- Closes the front opening in the nose of a small camera drone and carries its two lamps. 300,000 a year.
- Datum: centre line, top of the deck, plane of the opening's two rear ends.
- The nose wall below the opening is 1.8 mm high; its inner face lies 1.2 mm inside the nose's outer surface. The canopy's rim, 0.9 mm thick, comes down to 8.3 mm above the deck.
- Outer surface at that rim: 13.3 mm ahead of the datum on the centre line, 26.1 mm to each side at the rear ends. The front has a radius of 79 mm, the corners 13 mm. Toward the deck it leans inward by 16°.
- Lamps: 3 mm, with 3.8 mm flanges, facing forward, 20.2 mm to each side and 4.8 mm up. Flange seats 2.5 mm ahead of the datum; leads leave rearward.
- Canopy and deck close vertically. Handling loads only.

The two shells close on this part from above and below, so they can hold it without screws. A backing plate 1.1 mm thick follows the nose, 1.3 mm inside its surface. It stands on the deck, 0.1 mm behind the low wall. Its top edge passes 0.4 mm behind the canopy's rim, so it's the ribs that keep the grille down: they reach 0.6 mm under the rim, with 0.15 mm to spare. In the middle a 26 mm wide lip rises 1.2 mm further, behind the canopy's rim, so the grille can't be pulled out forward.

I mould it in ABS and draw it toward the nose. Ribs and lamp bores all point that way, so the mould needs no slides. Parallel to the draw, the sides of the ribs, bars and lip and the plate's top and bottom edges would drag in the mould, 300,000 times a year. So they narrow by 0.6° toward the nose; over the 12 mm of the top edge that takes off 0.1 mm. The same at the bottom would leave the front of the plate 0.1 mm off the deck, free to rock. Its middle 26 mm is short along the draw, so I start the draft just behind it there, and it stays within 0.03 mm of the deck. Eleven ribs, 1 mm wide and 2.4 mm apart at the top, stand 1 mm proud of the plate but stay 0.3 mm below the nose surface, out of the way of knocks. Two slanted bars lead to each lamp. The lamp bosses do stand out of the nose surface, by up to 0.6 mm at their outer edges, and take a knock there; the lamps end 0.3 mm inside them.

The lamps go in from behind. Each bore is 3.16 mm at its seat, which is the end of a boss; a 4.2 mm cut behind it clears the plate for the flange. The bore doesn't grip the lamp, so each lamp is glued in.

The model, in FreeCAD:

```python
"""Nose grille. The nose points to -y and z is up; the brief's datum lies at x = 0, y = -54.5, z = 32.2."""

import FreeCAD as App
import Part
from FreeCAD import Vector
from math import atan2, cos, radians, tan

WALL = 1.1
RIB = 1.2
DRAFT = 1.0
LEAST_DRAFT = 0.6
DECK_Z = 32.2
RIM_Z = 40.5
NOSE = [(0, -69.5, 80), (25.2, -65.5, 14), (28.6, -42, 40)]
EAR = (30.2, -23.5)
CANOPY_DRAFT = 5
TRAY_LEAN = 16
GRILLE_END, GRILLE_BACK, SILL_Z, GRILLE_RIBS, GRILLE_PITCH = -54.5, 1.3, 34, 11, 2.4
GRILLE_BARS = [(12.8, 16.4), (15.4, 19.4)]  # foot and head of the slanted bars beside an eye
GRILLE_ROOT = -61.5  # just behind the plate's middle; ribs, bars and lip narrow from here toward the nose
EYE_X, EYE_Y, EYE_Z, LAMP_D, LAMP_SEAT = 20.2, -61.5, 37, 3, -57


def slope(angle):
    return tan(radians(angle))


def whole(half):
    """The corners of a symmetric outline, from those of its left half."""
    return [*half, *((-x, y, r) for x, y, r in reversed(half) if x)]


def both(solid):
    """A feature of the left side, and its mirror image on the right."""
    return [solid, solid.mirror(Vector(0, 0, 0), Vector(1, 0, 0))]


def outline(corners, z=0, inset=0):
    """The wire at height z inside corners (x, y, radius), taken anticlockwise and moved in by inset."""
    points = [Vector(c[0], c[1], z) for c in corners]
    turns = []
    for k, corner in enumerate(corners):
        come = (points[k] - points[k - 1]).normalize()
        go = (points[(k + 1) % len(points)] - points[k]).normalize()
        turn = atan2(come.cross(go).z, come.dot(go))
        inward = Vector(-come.y - go.y, come.x + go.x, 0).normalize()
        tip, way = points[k] + inward * (inset / cos(turn / 2)), 1 if turn > 0 else -1
        r = max(corner[2] - way * inset, 0.3) if corner[2:] and corner[2] else 0
        run = r * tan(abs(turn) / 2)
        turns.append((tip - come * run, tip + inward * (way * r * (1 / cos(turn / 2) - 1)), tip + go * run, r))
    edges = []
    for k, (start, middle, end, r) in enumerate(turns):
        if r:
            edges.append(Part.Arc(start, middle, end).toShape())
        edges.append(Part.LineSegment(end, turns[(k + 1) % len(turns)][0]).toShape())
    return Part.Wire(edges)


def between(*wires):
    return Part.makeLoft(list(wires), True, True)


def prism(corners, z0, z1, draft=0):
    """An outline drawn from z0 to z1, narrowing by the draft on its way."""
    return between(outline(corners, z0), outline(corners, z1, abs(z1 - z0) * slope(draft)))


def rod(d, start, end, draft):
    """A round boss or core pin of diameter d at start, narrowing by the draft toward end."""
    way = Vector(*end) - Vector(*start)
    return Part.makeCone(d / 2, d / 2 - way.Length * slope(draft), way.Length, Vector(*start), way)


def across_y(profile, y):
    """A profile of points (x, z), taken anticlockwise and drawn from y toward the nose, narrowing by the draft on its way."""
    return prism(profile, -y, 80, LEAST_DRAFT).rotated(Vector(0, 0, 0), Vector(1, 0, 0), 90)


def tray_section(z, inset=0):
    return outline(whole([*NOSE, (*EAR, 0)]), z, inset + (RIM_Z - DECK_Z) * slope(CANOPY_DRAFT) + (RIM_Z - z) * slope(TRAY_LEAN))


def tray(z0, z1, inset=0):
    """The flared underside of the nose."""
    return between(tray_section(z0, inset), tray_section(z1, inset))


def lamp_bore(front):
    return rod(LAMP_D + 0.16, (EYE_X, LAMP_SEAT, EYE_Z), (EYE_X, front, EYE_Z), LEAST_DRAFT)


def grille_zone(z0, z1, half=40, y=GRILLE_END - 0.05):
    """The room ahead of y between two heights, which narrows toward the nose."""
    return across_y([(-half, z0), (half, z0), (half, z1), (-half, z1)], y)


def make_nose_grille():
    back, top, bottom = GRILLE_BACK, RIM_Z - 0.1, SILL_Z + 0.1
    # the plate, and its middle with the lip, which is short along the draw and so keeps its height
    room = grille_zone(DECK_Z, top).fuse(grille_zone(DECK_Z, top + 1.1, 13, GRILLE_ROOT)).removeSplitter()
    plate = between(tray_section(DECK_Z - 1, back), tray_section(RIM_Z, back), tray_section(RIM_Z + 1.1, back + 0.5))

    # ribs across the middle, and two slanted bars and a cheek round each eye
    face = tray(DECK_Z, RIM_Z + 1, 0.3)
    features = []
    for k in range(GRILLE_RIBS):
        x = (k - (GRILLE_RIBS - 1) / 2) * GRILLE_PITCH
        features.append(face.common(across_y([(x * 0.9 - 0.55, bottom), (x * 0.9 + 0.55, bottom), (x + 0.55, top), (x - 0.55, top)], GRILLE_ROOT)))
    sides = face.common(grille_zone(bottom, top + 2))
    for foot, head in GRILLE_BARS:
        features += both(sides.common(across_y([(foot - RIB / 2, bottom - 1), (foot + RIB / 2, bottom - 1), (head + RIB / 2, top + 1), (head - RIB / 2, top + 1)], GRILLE_ROOT)))
    features += both(sides.common(Part.makeBox(15, 3.6, 50, Vector(15, GRILLE_END - 1.6, 0))))

    # the room trims the plate and its features to one height
    grille = plate.multiFuse(features).removeSplitter().common(room).removeSplitter()
    grille = grille.cut(tray(DECK_Z - 1, RIM_Z + 2, back + WALL)).removeSplitter()

    front, seat, middle = (EYE_X, EYE_Y, EYE_Z), (EYE_X, LAMP_SEAT, EYE_Z), tray(DECK_Z - 1, RIM_Z + 2, back + WALL / 2)
    grille = grille.multiFuse(both(rod(LAMP_D + 2.2, seat, front, 2).cut(middle))).removeSplitter()
    grille = grille.multiFuse(both(rod(LAMP_D + 2.5, (EYE_X, EYE_Y - 3, EYE_Z), seat, 2).common(middle))).removeSplitter()
    grille = grille.cut(both(lamp_bore(EYE_Y - 4))).removeSplitter()
    grille = grille.cut(both(rod(LAMP_D + 1.2, seat, (EYE_X, GRILLE_END + 1, EYE_Z), -DRAFT))).removeSplitter()
    return grille


result = make_nose_grille()
Part.show(result)
```
